Design the die block that cuts 50 mm discs from 1 mm DC01 strip. Its datum is the opening's axis and the underside.

The block sits on a base with a 54 drop hole. From below come four M16 screws at (±55, ±55), reaching 19.5 in, and two 10 m6 dowels at (15, ±55), standing 12 up. On top go two strip rails, held by M5 screws at (±41, ±30) that reach 7.2 in. Their 5 m6 x 20 dowels at (±51, ±18) must stand 5 proud, in rail holes 6 deep, and come out again for grinding. A stop pin with an 8 mm stem, 13 long, is pressed in at (0, -35.5).

The punch is 49.89 and enters 1 mm with 44 kN. Discs must leave downwards. Guide pillars limit the block to 160 mm square. Allow 50,000 discs between regrinds and up to 1.5 mm of grinding in all. We build ten a year.

The opening is 50.00, because the die sets the disc's size; with the punch given, that leaves 0.055 mm a side. It stays straight for 4 mm, so 1.5 mm of grinding does not change the diameter. Below that it opens by 1 degree a side and lets the discs go.

D2 at 60 HRC suits the run between regrinds. I mill, drill and tap the block soft, since the threads can't be cut afterwards, then harden it in air and grind the faces, opening and pin holes.

The block is 140 square, which leaves 7 mm outside the M16 threads. At 25 thick, the screw tips end 5.5 under the cutting face, still 4 after all the grinding.

The rail dowels sit in holes 16 deep with a floor, so they can't drop through, and a 3 mm hole through the floor lets them be driven out. After all the grinding these holes are 14.5 deep and the dowels stand 5.5 proud, which the 6 deep holes in the rails still take. The base dowels enter blind holes 14 deep.

The part in CadQuery (millimetres):

```python
"""Die."""

import math

import cadquery as cq

DISC_D = 50
PITCH = 52.5
DOWEL_D = 10
DOWEL_HOLE_DEEP = 14
DOWEL_X = 15
RAIL_DOWEL_D = 5
RAIL_DOWEL_L = 20
RAIL_DOWEL_IN = 5
RAIL_DOWEL_X = 51
RAIL_DOWEL_Y = 18
RAIL_DOWEL_SEAT = RAIL_DOWEL_L - RAIL_DOWEL_IN + 1
RAIL_DRIFT_D = 3
SCREW_M = 16
DIE, DIE_T, DIE_BOLT_AT = 140, 25, 55
LAND, DIE_RELIEF = 4, 1  # straight land, then degrees a side
STOP_D = 16
STEM_D = 8
STOP_Y = -(PITCH - DISC_D / 2 + STOP_D / 2)  # the head meets the web behind the last hole
RAIL_SCREW_X = 41
RAIL_SCREW_Y = 30
RAIL_M = 5
RAIL_TAP_DEEP = 14  # the tapped holes in the die that take these screws


def four(x, y):
    return [(-x, -y), (x, -y), (x, y), (-x, y)]


DIE_BOLTS = four(DIE_BOLT_AT, DIE_BOLT_AT)
RAIL_SCREWS = four(RAIL_SCREW_X, RAIL_SCREW_Y)
DIE_DOWELS = [(DOWEL_X, -DIE_BOLT_AT), (DOWEL_X, DIE_BOLT_AT)]
RAIL_DOWELS = four(RAIL_DOWEL_X, RAIL_DOWEL_Y)

relief = (
    cq.Workplane("XY")
    .circle(DISC_D / 2 + (DIE_T - LAND) * math.tan(math.radians(DIE_RELIEF)))
    .extrude(DIE_T - LAND, taper=DIE_RELIEF)
)

result = (
    cq.Workplane("XY")
    .box(DIE, DIE, DIE_T, centered=(True, True, False))
    .faces(">Z")
    .workplane(origin=(0, 0, DIE_T))
    .hole(DISC_D)
    .cut(relief)
    .pushPoints(DIE_BOLTS)
    .hole(SCREW_M)
    .pushPoints(RAIL_DOWELS)
    .cboreHole(RAIL_DRIFT_D, RAIL_DOWEL_D, RAIL_DOWEL_SEAT)
    .pushPoints(RAIL_SCREWS)
    .hole(RAIL_M, RAIL_TAP_DEEP)
    .pushPoints([(0, STOP_Y)])
    .hole(STEM_D)
    .faces("<Z")
    .workplane(origin=(0, 0, 0))
    .pushPoints(DIE_DOWELS)
    .hole(DOWEL_D, DOWEL_HOLE_DEEP)
)
```
